A spraying drone needs a tank for 30 litres of crop chemicals, 200 a year, hung between two side beams whose inner faces are at y = ±155 and whose 30 mm wide tops are the zero for height. Measured from the aircraft's middle, x rearward, an electronics bay ends at x = −155 and a battery begins at x = 124, cables need 16 mm beside each beam from 25 mm below its top, and pumps need the space ahead of x = −47 below −229; fixing points for M5 screws are wanted at the rear at y = ±95, height −8, at the front at y = ±116, height −73, and for the pumps' plate at y = ±108, heights −206 in front and −254 behind the pumps. Full, it pushes forward with 650 N in braking; it also needs a filler reachable from the right, a level gauge on top and an outlet at the lowest point.

A closed 30 litre body with shoulders, a waist and a step would need a costly blow mould for only 200 a year. Rotational moulding in HDPE needs a cheap two-part mould, and the material resists the chemicals. It asks for generous radii and an even wall, here 3 mm.

Above the beams the tank widens to 374 mm, so its shoulders sit on them and carry the weight. Below, the waist narrows to 276 mm and leaves 17 mm for cables. The front steps back over the pumps, and the floor slopes to a sump at the outlet.

Grooves 8 mm deep, two in front and three behind, stiffen the flat walls against bulging. Eight blind pockets, 9.4 mm wide and 10 mm deep, take heat-set M5 inserts, with the wall carried round them; no screw passes through the wall. The inserts' shanks are 10 mm wide and 9 mm long. In pockets just as wide, no plastic would melt into the knurls and the inserts would pull out or turn, so the pockets are 0.6 mm narrower; the extra 1 mm of depth takes the plastic that the inserts push ahead. The neck leans 30° to the right, with a 76 mm opening. Gauge and outlet have 25 mm holes.

The part in build123d (millimetres):

```python
"""Tank. x and y are as in the brief, with +y to the right; z = 0 is the ground, 552 below the beams' tops."""

from collections import namedtuple
from functools import cache
from math import radians, sin, tan
from build123d import *

CORNER_Y = 170
ARM_Z = 522  # the middle of beams and arms
BEAM_W = 30
BEAM_H = 60
TANK_FRONT, TANK_REAR, TANK_HALF, TANK_TOP, TANK_WALL, TANK_R, TANK_EDGE_R = -148, 116, 187, 690, 3, 12, 6.5
TANK_WAIST, TANK_STEP, TANK_STEP_END, TANK_CHINE, TANK_SUMP = 138, 325, -45, 277, 238
FRONT_RIBS, REAR_RIBS, RIB_R, RIB_DEPTH, RIB_HALF = (390, 440), (340, 410, 480), 25, 8, 95  # heights of the grooves that keep the walls from bulging
FILLER_AT, FILLER_LEAN, NECK_D, NECK_H, FILLER_BORE = (-38, 146, 692), 30, 88, 18, 76
FILLER_RING_D = 101
GAUGE_AT, OUTLET_AT, PORT_D = (-26, -42), (52, 0), 25
POCKET_D, POCKET_L = 9.4, 10  # for inserts 10 wide and 9 long: their knurls melt into the wall, and the floor leaves room for what they push ahead
FRONT_INSERT_AT = (116, 479)
PUMP_MOUNT_Y = 108
PUMP_MOUNT_Z = 298
TIE_H = 16
TANK_SCREW_Y = 95
METER_Z = 346
FRAME_TOP = ARM_Z + BEAM_H / 2
SIDE_INSIDE = CORNER_Y - BEAM_W / 2
UP, DOWN = (0, 0, 1), (0, 0, -1)
SUB = Mode.SUBTRACT


def outline(corners, plane=Plane.XY):
    """A closed wire through corners (x, y) or (x, y, radius)."""
    points, ends, edges = [Vector(*c[:2]) for c in corners], [], []
    for k, corner in enumerate(corners):
        p, r = points[k], corner[2] if len(corner) > 2 else 0
        back, on = (points[k - 1] - p).normalized(), (points[(k + 1) % len(points)] - p).normalized()
        half = radians(back.get_angle(on)) / 2
        ends.append((p + back * (r / tan(half)), p + (back + on).normalized() * (r / sin(half) - r), p + on * (r / tan(half))) if r else (p,))
    for k, end in enumerate(ends):
        if len(end) == 3:
            edges.append(Edge.make_three_point_arc(*end))
        if (ends[(k + 1) % len(ends)][0] - end[-1]).length > 1e-6:
            edges.append(Edge.make_line(end[-1], ends[(k + 1) % len(ends)][0]))
    return plane.from_local_coords(Wire(edges))


def shape(corners, plane=Plane.XY):
    return Face(outline(corners, plane))


def section(profile):
    """Half the section of a round piece, from (radius, height)."""
    return shape(profile, Plane.XZ)


def both_sides(half):
    """An outline from its corners on the +y side."""
    return [*half, *((x, -y, *r) for x, y, *r in reversed(half) if y)]


def slab(x, y, z):
    """A block between two values on each axis."""
    (x0, x1), (y0, y1), (z0, z1) = sorted(x), sorted(y), sorted(z)
    return Solid.make_box(x1 - x0, y1 - y0, z1 - z0, Plane((x0, y0, z0)))


def rod(at, along, d, length, end_d=None):
    plane = Plane(at, z_dir=along)
    return Solid.make_cone(d / 2, end_d / 2, length, plane) if end_d else Solid.make_cylinder(d / 2, length, plane)


def prism(corners, plane, length):
    return Solid.extrude(shape(corners, plane), plane.z_dir * length)


def level(z):
    return Plane.XY.offset(z)


Drilling = namedtuple("Drilling", "at along d depth tap tap_depth pitch flat sink", defaults=(0, 0, 0, False, 0))


def drilled(holes):
    """What those holes take away."""
    out = []
    for h in holes:
        r = h.d / 2
        mouth = [(h.tap / 2, 0), (h.tap / 2, h.tap_depth), (r, h.tap_depth)] if h.tap else [(h.sink / 2, 0), (r, h.sink / 2 - r)] if h.sink else [(r, 0)]
        profile = [(0, 0), *mouth, (r, h.depth), (0, h.depth + (0 if h.flat else r * tan(radians(31))))]
        out.append(Plane(h.at, z_dir=h.along).location * Solid.revolve(section(profile), 360, Axis.Z))
    return out


def pebble(faces, r):
    """A convex body inside planes (point, normal), with all its edges rounded."""
    body = slab((-400, 400), (-400, 400), (0, 900))
    for at, normal in faces:
        body = body.split(Plane(at, z_dir=normal), Keep.BOTTOM)
    return body.fillet(r, body.edges())


def creases(body):
    """The edges at which its faces meet at an angle."""
    def angle(edge):
        a, b = (face.normal_at(edge @ 0.5) for face in body.faces() if any(map(edge.is_same, face.edges())))
        return a.get_angle(b)

    return [edge for edge in body.edges() if angle(edge) > 5]


def sides(faces):
    return [((x, s * y, z), (nx, s * ny, nz)) for (x, y, z), (nx, ny, nz) in faces for s in ((1, -1) if ny else (1,))]


FILLER = Pos(FILLER_AT) * Rot(X=-FILLER_LEAN)


@cache
def tank_body(inset=0):
    """The tank's outside, or with an inset the room in it."""
    faces = sides([((TANK_FRONT, 0, 0), (-1, 0, 0)), ((TANK_REAR, 0, 0), (1, 0, 0)), ((0, TANK_HALF, 0), (0, 1, 0)), ((0, 0, TANK_TOP), UP), ((0, 0, TANK_SUMP - 20), DOWN),
                   ((-100, 0, TANK_TOP), (-1, 0, 2.4)), ((72, 0, TANK_TOP), (1, 0, 1.5)), ((0, 164, TANK_TOP), (0, 1.4, 1)),
                   ((TANK_FRONT, 166, 0), (-1, 1.3, 0)), ((TANK_REAR, 172, 0), (1, 1.3, 0)), ((-100, 164, TANK_TOP), (-1, 1.7, 1.75))])
    i, band = inset, SIDE_INSIDE - 1
    # From the front: shoulders on the beams, a band between them, the waist with room for the cables, and the sump
    armpit = [(FRAME_TOP + 20, band + 6), (FRAME_TOP + i, band + 6), (FRAME_TOP + i, band - i, 1 + i), (FRAME_TOP - 5, band - i)]
    waist = [(FRAME_TOP + 40, band - i), (FRAME_TOP - 12 + i / 2, band - i, 8 - i), (FRAME_TOP - 21 + i / 2, TANK_WAIST - i, 3 + i),
             (TANK_CHINE + i * 0.7, TANK_WAIST - i, TANK_R - i), (TANK_SUMP + i, 40 - i / 5, 30 - i)]
    step = [(TANK_FRONT - 20, 200), (TANK_STEP_END + i, 200), (TANK_STEP_END + i, TANK_STEP + i, 8 + i), (TANK_FRONT - 20, TANK_STEP + i)]  # room for the pumps
    neck = [(0, -44), (FILLER_RING_D / 2 + 11 - i, -44), (FILLER_RING_D / 2 + 1 - i * 0.8, -i, 4 - i), (NECK_D / 2 - i, -i, 0.3 + i * 0.6), (NECK_D / 2 - i, NECK_H - i, 5 - i), (0, NECK_H - i)]
    seat = [(0, -0.5 - i), (FILLER_RING_D / 2 + 3, -0.5 - i, 12 + i), (FILLER_RING_D, 22 - i), (0, 22)]
    rib = [(0, -RIB_HALF - RIB_R - i), (RIB_R + i, -RIB_HALF - RIB_R - i, 20 + i), (RIB_R + i, RIB_HALF + RIB_R + i, 20 + i), (0, RIB_HALF + RIB_R + i)]
    with BuildLine() as lead:
        FilletPolyline(*((x, GAUGE_AT[1], z) for x, z in ((-30, TANK_TOP + 9), (-70, TANK_TOP - 0.5), (-100, TANK_TOP - 0.5), (TANK_FRONT + 0.5, TANK_TOP - 20.4), (TANK_FRONT + 0.5, 568), (TANK_FRONT - 10, 545))), radius=TANK_R)

    def lengthwise(half, back):
        return prism([(y, z, *r) for z, y, *r in both_sides(half)], Plane.YZ.offset(TANK_FRONT + back), TANK_REAR - TANK_FRONT - 2 * back)

    with BuildPart() as belly:
        add(lengthwise(waist, i))
        add(prism(step, Plane.XZ.offset(-200), 400), mode=SUB)
        fillet([edge for edge in creases(belly.part) if edge.center().Z < FRAME_TOP + 39], TANK_EDGE_R - i)
    with BuildPart() as part:
        add(pebble([(Vector(p) - Vector(n).normalized() * i, n) for p, n in faces], TANK_R - i))
        split(bisect_by=level(FRAME_TOP + i))
        fillet(part.faces().sort_by(Axis.Z)[0].edges(), TANK_EDGE_R - i)
        add([belly.part, lengthwise(armpit, TANK_EDGE_R + 1)])
        for x, heights in ((TANK_FRONT + RIB_DEPTH - RIB_R, FRONT_RIBS), (TANK_REAR - RIB_DEPTH + RIB_R, REAR_RIBS)):
            add([Plane((x, 0, z), UP, (0, 1, 0)).location * Solid.revolve(section(rib), 360, Axis.Z) for z in heights], mode=SUB)
        add(FILLER * Solid.revolve(section(seat), 360, Axis.Z), mode=SUB)
        add(FILLER * Solid.revolve(section(neck), 360, Axis.Z) & slab((-200, 200), (0, TANK_HALF + 12 - i), (600, 800)))
        add(Solid.sweep(Face(Wire.make_circle(2.75 + i, Plane(lead.wire() @ 0, z_dir=lead.wire() % 0))), lead.wire()), mode=SUB)  # groove for the gauge's lead
    return part.part


TANK_HOLES = [Drilling((*GAUGE_AT, TANK_TOP), DOWN, PORT_D, 6, flat=True), Drilling((*OUTLET_AT, TANK_SUMP), UP, PORT_D, 6, flat=True)]
HOLDING_INSERTS = [((x, side * y, z), (way, 0, 0)) for x, y, z, way in ((TANK_REAR, TANK_SCREW_Y, FRAME_TOP - TIE_H / 2, -1), (TANK_FRONT, *FRONT_INSERT_AT, 1)) for side in (-1, 1)]
PUMP_INSERTS = [((x, side * PUMP_MOUNT_Y, z), (1, 0, 0)) for x, z in ((TANK_FRONT, METER_Z), (TANK_STEP_END, PUMP_MOUNT_Z)) for side in (-1, 1)]
TANK_INSERTS = HOLDING_INSERTS + PUMP_INSERTS


def round_inserts(skin=0):
    """The pockets for the inserts, or with a skin the bosses that grow over them."""
    r, top = POCKET_D / 2 + skin, POCKET_L + skin
    return [Plane(at, z_dir=way).location * Solid.revolve(section([(0, 0), (r, 0), (r, top, 2 + skin), (0, top)]), 360, Axis.Z) for at, way in TANK_INSERTS]


@cache
def make_tank():
    with BuildPart() as part:
        add(tank_body())
        add(tank_body(TANK_WALL).cut(*round_inserts(TANK_WALL)), mode=SUB)
        add(round_inserts(), mode=SUB)
        add(FILLER * rod((0, 0, NECK_H - 6), UP, FILLER_BORE, 10), mode=SUB)
        add(drilled(TANK_HOLES), mode=SUB)
    return part.part


result = make_tank()
```
